Where a micro servo's lead leaves the case, it needs holding and protecting from the plastic edge. The lead is three 1.2 mm wires side by side, 3.6 x 1.2 mm in all.

Taking the lead's centre as datum, the case wall is 1.1 mm thick and has a notch 4.8 mm wide and 2.8 mm high, evenly above and below the lead. The notch's sides flare upward by 4°. It is open at the top until the other half of the case closes it. That half's own wall stands further out, so it reaches over the notch with two ribs, each 0.9 mm wide and 2 mm apart between centres, which end level with the notch's top.

Outside the wall is a groove 5.8 mm wide and 1.05 mm deep. The grommet may not stand out of it, because the servo passes through a close opening with its lead folded down in the groove. The 1.2 mm lead itself stands out by 0.15 mm there, which is all that the opening leaves on each side. Expect dust, vibration and some tugging, and 100,000 pieces a year.

It has to grip without glue, so the closing case does the work. The neck is 3.2 mm high in a 2.8 mm notch and is squeezed by 0.2 mm above, under the two ribs, and below, onto the lead. NBR is soft enough for this and stands grease.

The neck follows the notch's 4° flare and is 1.16 mm long for the 1.1 mm wall. Inside, a flange of 5.6 x 3.7 mm and 0.8 mm thick is larger than the notch, so it resists a tug on the lead.

Outside, a hood 0.9 mm thick lies within the groove's depth. It is open below over the width of the lead, which can then turn straight down. The passage is a slot of 3.6 x 1.2 mm, formed by a loose core in a mould that parts across the lead.

CAD program (CadQuery, mm):

```python
"""Grommet. Its neck is higher than the notch, so the closed case squeezes it onto the lead. Its hood lies sunk in the groove, and is open below."""

from math import radians, tan
import cadquery as cq

LOWER_SEAM = 6.5
LEAD_Z = 5.1
WIRE_D = 1.2
GROMMET_W, GROMMET_NECK, GROMMET_RIM, GROMMET_SQUEEZE, NOTCH_DRAFT = 4.8, 1.16, 0.45, 0.2, 4
FLANGE_W, FLANGE_T, FLANGE_R, HOOD_T = 5.6, 0.8, 0.5, 0.9


def notch_outline(squeeze=0.0):
    """The lead's notch across the case, centred on the lead; squeeze adds to it above and below."""
    half = LOWER_SEAM - LEAD_Z + squeeze
    flare = half * tan(radians(NOTCH_DRAFT))
    w = GROMMET_W / 2
    points = [(-w + flare, -half), (w - flare, -half), (w + flare, half), (-w - flare, half)]
    return cq.Workplane("YZ").polyline(points).close()


height = 2 * (LOWER_SEAM - LEAD_Z + GROMMET_RIM)
neck = notch_outline(GROMMET_SQUEEZE).extrude(GROMMET_NECK / 2, both=True)
flange = (
    cq.Workplane("YZ")
    .workplane(offset=GROMMET_NECK / 2)
    .rect(FLANGE_W, height)
    .extrude(FLANGE_T)
    .edges("|X")
    .fillet(FLANGE_R)
)
hood = (
    cq.Workplane("YZ")
    .workplane(offset=-GROMMET_NECK / 2)
    .rect(FLANGE_W, 2 * (LOWER_SEAM - LEAD_Z))
    .extrude(-HOOD_T)
    .edges("|X")
    .fillet(FLANGE_R)
)
hood_opening = (
    cq.Workplane("YZ")
    .workplane(offset=-GROMMET_NECK / 2)
    .center(0, -height / 2)
    .rect(3 * WIRE_D, height)
    .extrude(-HOOD_T)
)
lead = cq.Workplane("YZ").slot2D(3 * WIRE_D, WIRE_D).extrude(GROMMET_NECK + HOOD_T, both=True)

result = neck.union(flange).union(hood.cut(hood_opening)).cut(lead)
```
